Slides up and down on an air gripper's rod and drives two links, one per jaw. Datum: the gripper's axis, at the height of the link pins.
- Links: 5.8 mm wide, eye radius 2.8 mm, on 3.01 × 10 mm pins at x ±8. Each turns from level to nearly upright, with up to 590 N.
- Rod: 5.97 mm, from below, with a 2 mm cross hole 2.3 mm from its end; the cross pin is 10 mm long. The rod has 0.23 mm of play in the cylinder cover that it passes through.
- Jaws: 12 mm wide, on pivots along y at x ±15. As they open, their heels swing in under the block, close past its lower edges.
- Guides: facing channels 21.4 mm wide in two plates, floors 14.9 mm apart. A ridge 6 mm wide and 0.7 mm high runs up the middle of each floor.
- An M6 screw end meets the top centre at full opening, 251 N, every cycle.
- Side load: 125 N along x.
- Free height: 3.9 mm above and below the pins.
- Quantity: 800 a year.

Sliding ends, pressed pins and a top that is struck every cycle call for hard steel: 42CrMo4, milled, hardened to 45 HRC and ground.

The block is 21.34 × 14.8 × 6 mm. That gives 0.06 mm of play across the channels and 0.1 mm between their floors, so the guides take side load before the rod does. Each end overlaps its channel by 1.25 mm, and the 125 N puts about 16 MPa on the flanks.

Slots 6 mm wide, open at both ends, take the links. The solid middle is 10 mm wide and clears the link eyes by 0.2 mm. Shallow reliefs, 8 mm wide, pass the ridges. The two lower edges along y have a radius of 2.6 mm: square, they would run up to 0.6 mm into the opening jaws.

The rod's pilot is blind, 4.5 mm deep. The rod end backs the 1.5 mm of steel above it, so the blow of the stop screw goes straight into the rod. Pin seats are blind too: the floor stops each pin in the middle, and a 1.5 mm hole lets a drift push it out.

The part in CadQuery (millimetres):

```python
"""Crosshead."""

import cadquery as cq

EDGE = 0.3  # broken edges and lead-ins
KNOCK_OUT = 1.5  # hole for a drift in the floor of a pin's seat
TONGUE_W = 12.3
PIVOT_X = 15
GUIDE_W, GUIDE_DEPTH = 21.4, 1.3  # channel for the crosshead
RIDGE_W, RIDGE_H = 6, 0.7  # along the middle of each channel's floor
HEEL_X = 1
FORK_W = 6
PIN_SEAT, PIN_L = 3, 10  # pressed home, a pin lies 2.4 under each face
LINK_L = 8
CROSS_PIN_X = PIVOT_X + HEEL_X - LINK_L
GUIDE_PLAY, GUIDE_FLOAT = 0.06, 0.1  # across the jaws and along the pivots: both less than the rod has in the cover
CROSS_W, CROSS_D = GUIDE_W - GUIDE_PLAY, TONGUE_W + 2 * GUIDE_DEPTH - GUIDE_FLOAT
CROSS_H, CROSS_R = 6, 2.6
CROSS_FORK_X = 5
RELIEF_W, RELIEF_DEPTH = RIDGE_W + 2, RIDGE_H + 0.2  # passes the ridges of the plates
CROSS_WAIST = CROSS_D - 2 * RELIEF_DEPTH
CROSS_PILOT = 4.5  # blind: the rod bottoms in it, under the solid top that meets the stop screw
ROD_PIN_D, ROD_PIN_L, ROD_PIN_END = 2, 10, 2.3  # cross pin, and how far it lies from the rod's end
ROD_PIN_Z = CROSS_PILOT - CROSS_H / 2 - ROD_PIN_END
ROD_D = 6


def chamfered(body, face, points, d, depth, lead=EDGE):
    """A flat-bottomed or through hole with a lead-in at its mouth."""
    return body.copyWorkplane(face).pushPoints(points).cskHole(d, d + 2 * lead, 90, depth=depth)


def pin_seat(body, face, points, d, pin_length, width):
    """A seat across a piece of this width, whose floor stops the pin in the middle."""
    body = chamfered(body, face, points, d, (width + pin_length) / 2)
    return body.copyWorkplane(face).pushPoints(points).hole(KNOCK_OUT, depth=width)


crosshead = (
    cq.Workplane("XY")
    .box(CROSS_W, CROSS_D, CROSS_H)
    .edges("|Y and <Z")
    .fillet(CROSS_R)
    .edges("|Y and >Z")
    .chamfer(EDGE)
)
forks = cq.Workplane("XY").rarray(CROSS_W, 1, 2, 1).box(CROSS_W - 2 * CROSS_FORK_X, FORK_W, CROSS_H)
reliefs = cq.Workplane("XY").rarray(1, CROSS_D, 1, 2).box(RELIEF_W, 2 * RELIEF_DEPTH, CROSS_H)
crosshead = crosshead.cut(forks).cut(reliefs)

side = cq.Workplane("XZ", origin=(0, -CROSS_D / 2, 0))
crosshead = pin_seat(crosshead, side, [(-CROSS_PIN_X, 0), (CROSS_PIN_X, 0)], PIN_SEAT, PIN_L, CROSS_D)

waist = cq.Workplane("XZ", origin=(0, -CROSS_WAIST / 2, 0))
crosshead = pin_seat(crosshead, waist, [(0, ROD_PIN_Z)], ROD_PIN_D, ROD_PIN_L, CROSS_WAIST)

bottom = cq.Workplane(cq.Plane(origin=(0, 0, -CROSS_H / 2), xDir=(1, 0, 0), normal=(0, 0, -1)))
crosshead = chamfered(crosshead, bottom, [(0, 0)], ROD_D, CROSS_PILOT)

result = crosshead
```
